- Four-pole rotor, 9,600 supports a year. Two in each pole run through the pole shoe from end to end and stop the field coil's ends from flying outward.
- Datum: the rotor's axis and the middle of its length. The steel core ends at 140 mm, an aluminium plate at 143, the coil at 183.
- Over each coil end lies an insulating angle whose outer face is 119 from the axis. The supports rest on it, 27 either side of the pole's centre line.
- Damper bars of 8 mm run through the same shoe at radius 140, at 6.5° and 19.5° from the centre line. The holes for the supports are cut to suit.
- At 2,250 rpm each support takes 3.5 kN at each end, centred 23 mm beyond the steel core.

Each end is a short cantilever out of the core. The coil gives 3,500 x 23 = 80,000 N mm, and the rod's own overhang adds about 8,000.

A plain round rod is enough, since the core holds it along 280 mm. At 14 mm diameter the section modulus is 269 mm³ and the stress about 325 MPa. S235 would yield and S355 would have almost nothing in hand. Quenched and tempered 42CrMo4 yields near 900 MPa in this size. A thicker rod in mild steel would eat into the shoe, where a 14 mm rod leaves almost 6 mm of iron to the nearest damper bar.

The length is 366, so that the rod ends flush with the coil and backs its whole width. It is sawn from bar with no further shape, and its ends are powder coated.

CAD program (build123d, mm):

```python
"""Coil support, drawn about its own axis and the middle of its length; x runs along the rotor, whose axis lies 126 below and 27 to one side."""

from build123d import *

X = Vector(1, 0, 0)
CORE_X = (-560, -280)
CORE_L = CORE_X[1] - CORE_X[0]
COIL_BUILD = 35
FORMER_T = 5
DAMPER_PLATE_T = 3
SUPPORT_D = 14
SUPPORT_L = CORE_L + 2 * (DAMPER_PLATE_T + FORMER_T + COIL_BUILD)


def about(size, middle=0):
    return middle - size / 2, middle + size / 2


def barrel(xs, d, mode=Mode.ADD, y=0, z=0, r=0):
    """A cylinder along x, with its rims rounded by r."""
    body = Solid.make_cylinder(d / 2, abs(xs[1] - xs[0]), Plane((min(xs), y, z), z_dir=X))
    add(body.fillet(r, body.edges().filter_by(GeomType.CIRCLE)) if r else body, mode=mode)


with BuildPart() as part:
    barrel(about(SUPPORT_L), SUPPORT_D)

result = part.part
```
